Each of a robot's three wrist drives needs a bracket behind its brake, to centre an encoder reader and a small bearing and to carry the driver board. The datum is the brake plate's rim face.

- Brake plate: pilot Ø52.96, 1.5 high; four M2.5 threads at x ±15.9, y ±25.4. On its rim face stand six M2.5 screw heads, Ø4.5 × 2.5, on Ø61.5, every 60° from 30°.
- Brake: Ø48, up to 12.5 mm.
- Reader: ring Ø52 × 2, rear face at 23.5, three M2 threads on Ø47 from 90°.
- Bearing 15 × 21 × 4 on a turning hub, from 24.5 to 28.5. Its outer ring must float.
- Board: four spacers with M2.5 studs, 5 long, on Ø60, every 90° from 45°.

Motor leads leave at 180°, brake and reader leads at 270°. The arm's harness arrives at 0° and needs tying. Screwdrivers pass outside Ø68.5. The fitter must be able to uncover brake and hub without disturbing the hub. 3,000 a year.

Reader and bearing must run true to the shaft, so one turned piece carries both, with all its seats cut in one holding. It is a cup in 6061-T6, Ø67 outside and 28.5 high, which fits over the brake plate's pilot.

The deck is 5 mm thick. Below it a 1.5 mm deep nest of Ø52.04 centres the reader. The bearing's ring slides in a Ø21.02 bore, and an O-ring in a groove there keeps it from creeping. So with four screws out the cup lifts off the bearing, reader included, and brake and hub lie open.

Milled windows clear the six screw heads on the plate's rim, by 0.6 mm at the least, and leave four legs, which take the cup's own screws. Counterbores let M2.5 × 16 screws reach down to a 12 mm grip. At 0° a 10 mm post remains to tie the harness to. At 180° and 270° slots run out through wall and deck, so leads can be laid in from the side with their plugs on. The legs also give depth for the spacers' studs, which the deck alone would not.

The model, in FreeCAD:

```python
"""Wrist encoder housing. z = 0 is the joint's turning seam; the datum, the brake plate's rim face, lies at z = 65."""

import math
import FreeCAD as App
import Part
from FreeCAD import Vector

PLAY = 0.04
SLIDING = 0.02  # a floating bearing ring in its seat, and a dowel in its slot
LEAD = 0.5  # lead-in chamfer
EDGE = 0.3  # broken edge
CLEAR = {2: 2.4, 2.5: 2.9, 3: 3.4, 4: 4.5, 5: 5.5, 6: 6.6, 8: 9}
COUNTERBORE = {2: 4.2, 2.5: 5, 3: 6, 4: 7.5, 5: 9.5}


def bolts(m, count, circle, first=0, oblong=False):
    """A screw circle: thread, count, circle diameter and the angle of the first; oblong sets four on the corners of a rectangle."""
    angles = [first, 180 - first, 180 + first, -first] if oblong else [first + 360 * k / count for k in range(count)]
    return m, [polar(circle / 2, a) for a in angles]


def polar(radius, angle):
    return radius * math.cos(math.radians(angle)), radius * math.sin(math.radians(angle))


WINDOW_TOP = 10.5
DECK_FRONT = 11
TAIL_FRONT = 12
DECK_REAR = 16
POST_WIDTH = 10
LEG_GRIP = 12
READER_GRIP = 3
NOTCH_RADIUS = 3.5
PILLAR_STUD = 5

tube_bearing = "6702"
reader, reader_bolts, windows = (22, 52), bolts(2, 3, 47, 90), (22, 36.5)
pillars = bolts(2.5, 4, 60, 45)
notch_widths = (14, 13, 22)

BEARINGS = {"6702": (15, 21, 4)}
GLAND_DEPTH = 0.8
GLAND_WIDTH = 1.3
PILOT = 1.5
NOTCH_ANGLES = (0, 180, 270)  # ways past the driver board: bus, motor, brake and encoder

# the inside of J4 to J6
cup_d, cup_bore, cup_bolts = 67, 53, bolts(2.5, 4, 60, 58, oblong=True)
gear_front, gear_length = 5, 26.5
carrier_web, stator_length = 3.5, 21
plate_thick, brake_length = 6, 11

gear_rear = gear_front + gear_length
floor = gear_rear - PILOT + carrier_web
stator_front = floor + 2
stator_rear = stator_front + stator_length
carrier_rear = stator_rear + 4
plate_rear = carrier_rear + plate_thick
plate_rim = plate_rear - PILOT
brake_rear = plate_rear + brake_length


def outline(*corners):
    """Points of a turned section from its corners (diameter, z) or (diameter, z, chamfer)."""
    # the section lies on the -x side, where a notch takes the seam away
    spots, points = [Vector(-c[0] / 2, 0, c[1]) for c in corners], []
    for k, corner in enumerate(corners):
        neighbours = (spots[k - 1], spots[(k + 1) % len(spots)])
        points += [spots[k] + (n - spots[k]).normalize() * corner[2] for n in neighbours] if len(corner) > 2 else [spots[k]]
    return points


def turned(points):
    """Revolves a section about the z axis."""
    section = Part.Face(Part.makePolygon(points + points[:1]))
    return section.revolve(Vector(0, 0, 0), Vector(0, 0, 1), 360)


def holes(points, d, z0, z1):
    """Holes along the z axis, from z0 to z1."""
    return [Part.makeCylinder(d / 2, abs(z1 - z0), Vector(x, y, min(z0, z1))) for x, y in points]


def window_boxes():
    """(x0, y0, x1, y1) of the slots that leave the encoder housing four legs and a post to tie the harness to."""
    (across, along), far = windows, cup_d / 2 + 1
    return [(-across / 2, -far, across / 2, far), (-far, POST_WIDTH / 2, far, along / 2), (-far, -along / 2, far, -POST_WIDTH / 2)]


def deck_notches():
    """Angle, inner radius and width of the ways through the deck for the motor's, the brake's and the reader's leads."""
    return [(angle, reader[1] / 2 - 1, width) for angle, width in zip(NOTCH_ANGLES[1:], notch_widths[1:])]


def encoder_housing_outline():
    seat, nest, front, rear = BEARINGS[tube_bearing][1] + SLIDING, reader[1] + PLAY, brake_rear + DECK_FRONT, brake_rear + DECK_REAR
    return outline((cup_bore, plate_rim, EDGE), (cup_d, plate_rim, EDGE), (cup_d, rear, LEAD), (seat, rear, EDGE), (seat, front, EDGE),
                   (nest, front), (nest, front - PILOT), (cup_bore, front - PILOT))


def deck_gland():
    """Root, front and rear of the groove for the O-ring that centres the bearing's floating outer ring and keeps it from creeping."""
    _, d, width = BEARINGS[tube_bearing]
    front = brake_rear + TAIL_FRONT + (width - GLAND_WIDTH) / 2
    return d + 2 * GLAND_DEPTH, front, front + GLAND_WIDTH


front, rear = brake_rear + DECK_FRONT, brake_rear + DECK_REAR
piece = turned(encoder_housing_outline())
piece = piece.cut(holes([(0, 0)], *deck_gland()))
for x0, y0, x1, y1 in window_boxes():
    piece = piece.cut(Part.makeBox(x1 - x0, y1 - y0, brake_rear + WINDOW_TOP - plate_rim, Vector(x0, y0, plate_rim)))
for angle, radius, width in deck_notches():
    notch = Part.makeBox(cup_d / 2, width, rear - plate_rim, Vector(radius, -width / 2, plate_rim))
    corners = [e for e in notch.Edges if e.BoundBox.ZLength > 1 and abs(e.CenterOfMass.x - radius) < 0.001]
    notch = notch.makeFillet(NOTCH_RADIUS, corners)
    piece = piece.cut(notch.rotated(Vector(0, 0, 0), Vector(0, 0, 1), angle))
for (m, points), face, grip in ((cup_bolts, plate_rim, LEG_GRIP), (reader_bolts, front, READER_GRIP)):
    piece = piece.cut(holes(points, CLEAR[m], face, rear))
    piece = piece.cut(holes(points, COUNTERBORE[m], face + grip, rear))
m, points = pillars
piece = piece.cut(holes(points, m, rear, rear - PILLAR_STUD - 1))

result = piece.removeSplitter()
Part.show(result)
```
